- White roof and sides of a sidewalk robot; keeps off rain and takes scratches. An inner frame carries the loads.
- Datum: x from the centre line, y from mid-length, z from the ground, in mm.
- Body 516 wide, roof at z 742, shoulders of radius 80. Side sills take over below z 365.
- A flat lid, 444 × 456 × 16, lies flush in the roof, centred. A gutter under the gap round it catches the rain; the gutter's sponge seals press on the shell from inside, at x ±231 and y ±238.
- End frames with a foam strip cover its ends; their rims stand at y ±338 at z 524 and lean in 3° at the top. The strip needs 7 of overlap down to z 378; below that it seals on the floor pan.
- Studs behind the sides: y ±256, z 425 and 565.
- Cameras M16 on both sides: y 30, z 652. Satellite aerial M12: x 105, y 280. Whip mount on the −x side: y −295, z 635, with two M4 screws 26 apart along y and an 8 mm hole for its leads 13 below the centre. Speaker on the +x shoulder, y 280.
- Sun, frost, knocks. 100 a year.

The section is the same from end to end, so it can be bent from flat sheet. At 100 a year that avoids a large mould. I use 3 mm ASA, which keeps its colour in the sun; it is cut flat, heated and bent over a form, and the roof opening is finished on the mill.

The opening is 452 × 470 mm and leaves 4 mm beside the lid and 7 mm at its ends. Its long edges lie on the shoulders, where the curve has fallen 80 − 80 × cos 36.9° = 16 mm. So along its sides the lid's lower edge meets the shoulder while its top stays level with the roof.

Both ends are cut to the frames' 3° lean and reach 8 mm inside them, enough for the foam. Each lower corner has a notch 13 mm high and 10 mm deep, with a 3 mm radius inside, to clear the frames where they curve under. It keeps the full overlap down to z 378. Rounding the corners to 35 mm would clear the frames too, but takes too much: the overlap would fall below 7 mm at z 393 and be gone at z 379, so rain could get in at all four corners. Studs are bonded behind the sides, so no screw shows there. Seven slots of 20 × 3 mm let the speaker's sound out.

The model, in build123d:

```python
"""Shell. Roof and sides, open below."""

import math
from build123d import *

BODY_W, BODY_Z, ROOF_Z, BODY_R, SHELL_T = 516, 306, 742, 80, 3
BODY_MID = (BODY_Z + ROOF_Z) / 2
SHOULDER = (BODY_W / 2 - BODY_R, ROOF_Z - BODY_R)  # centre of the roof's curve
SHELL_Z, SHELL_LAP = 365, 8
NOTCH, NOTCH_R = (10, 13), 3  # depth and height, at each lower corner
OPENING_X, OPENING_Y, OPENING_R = 226, 235, 24
VENTS, VENT_Y, VENT_PITCH, VENT, VENT_ANGLE = 7, 280, 8, (20, 3), 49
SIDE_CAMERA = (30, 652)
PUCK_AT = (105, 280)
MOUNT_AT = (-295, 635)
MOUNT = (26, 40, 44)
MOUNT_SCREW_Y = 13
PAN_L = 716
FRAME_Y = 338
LEAN = 3
CAMERA_HOLE_D = 16.3
SONAR_HOLE_D = 12.3
CLEAR = {3: 3.4, 4: 4.5, 5: 5.5, 8: 9}


def polar(r, angle):
    return r * math.cos(math.radians(angle)), r * math.sin(math.radians(angle))


def facing(point, way, x_dir=None):
    """The place at a point whose z looks along way."""
    return Plane(origin=point, z_dir=way, x_dir=x_dir).location


END_PLACE = Pos(0, -FRAME_Y, BODY_MID) * Rot(90 - LEAN, 0, 0)


def beside(points, radii, gap):
    """The corners and radii of the path that runs gap to the right of a rounded path."""
    points = [Vector(p) for p in points]
    rights = [Vector((b - a).Y, -(b - a).X).normalized() for a, b in zip(points, points[1:])]
    turns = list(zip(rights, rights[1:]))
    corners = [p + (a + b) * (gap / (1 + a.dot(b))) for p, (a, b) in zip(points[1:], turns)]
    return [points[0] + rights[0] * gap, *corners, points[-1] + rights[-1] * gap], [r + gap * math.copysign(1, a.cross(b).Z) for r, (a, b) in zip(radii, turns)]


def bent(plane, points, t, r=None):
    """The section of a sheet t thick, bent along this middle line to the inside radius r."""
    with BuildSketch() as section:
        with BuildLine():
            sides = [beside(points, [(r or t) + t / 2] * (len(points) - 2), gap) for gap in (-t / 2, t / 2)]
            for corners, radii in sides:
                FilletPolyline(*corners, radius=radii)
            for end in (0, -1):
                Line(sides[0][0][end], sides[1][0][end])
        make_face()
    return plane * section.sketch.face()


INNER_R = BODY_R - SHELL_T
VENT_PLACE = Pos(SHOULDER[0], VENT_Y, SHOULDER[1]) * Rot(0, VENT_ANGLE, 0) * Pos(0, 0, BODY_R)
MOUNT_LEAD_Z = -MOUNT[2] / 2 + 9
CORNER_Y = FRAME_Y + SHELL_LAP + (BODY_MID - SHELL_Z) * math.tan(math.radians(LEAN))  # where the leaning ends meet the lower edge


def vent():
    """One slot for the speaker, square to the curve at both ends."""
    with BuildPart() as slot:
        for z in (-2 * SHELL_T, SHELL_T):
            with BuildSketch(Plane.XY.offset(z)):
                SlotOverall(VENT[0] * (1 + z / BODY_R), VENT[1])
        loft(ruled=True)
    return slot.part


x, high = (BODY_W - SHELL_T) / 2, ROOF_Z - SHELL_T / 2
edge = math.degrees(math.asin((OPENING_X - SHOULDER[0]) / BODY_R))
slot = vent()
with BuildPart() as shell:
    extrude(bent(Plane.XZ, [(-x, SHELL_Z), (-x, high), (x, high), (x, SHELL_Z)], SHELL_T, INNER_R), PAN_L / 2 + 10, both=True)
    for turn in (0, 180):
        split(bisect_by=Plane(Rot(0, 0, turn) * END_PLACE * Pos(0, 0, SHELL_LAP)), keep=Keep.BOTTOM)
    with BuildSketch(Plane.YZ):  # the notches clear the end frames where they curve under
        with Locations((-CORNER_Y, SHELL_Z), (CORNER_Y, SHELL_Z)):
            RectangleRounded(2 * NOTCH[0], 2 * NOTCH[1], NOTCH_R)
    extrude(amount=BODY_W, both=True, mode=Mode.SUBTRACT)
    for radius in (BODY_R - 12, BODY_R + 30):  # the opening's long edges stand square to the curve
        rise, out = polar(radius, edge)
        with BuildSketch(Plane.XY.offset(SHOULDER[1] + rise)):
            RectangleRounded(2 * (SHOULDER[0] + out), 2 * OPENING_Y, OPENING_R)
    loft(ruled=True, mode=Mode.SUBTRACT)
    with Locations(VENT_PLACE), GridLocations(0, VENT_PITCH, 1, VENTS):
        add(slot, mode=Mode.SUBTRACT)
    with Locations(*[facing((side * BODY_W / 2, *SIDE_CAMERA), (side, 0, 0)) for side in (-1, 1)]):
        Hole(CAMERA_HOLE_D / 2, SHELL_T)
    with Locations((*PUCK_AT, ROOF_Z)):
        Hole(SONAR_HOLE_D / 2, SHELL_T)
    with BuildSketch(Plane.YZ.offset(-BODY_W / 2)):
        with Locations(MOUNT_AT):
            with Locations((-MOUNT_SCREW_Y, 0), (MOUNT_SCREW_Y, 0)):
                Circle(CLEAR[4] / 2)
            with Locations((0, MOUNT_LEAD_Z)):
                Circle(4)
    extrude(amount=SHELL_T, mode=Mode.SUBTRACT)

result = shell.part
```
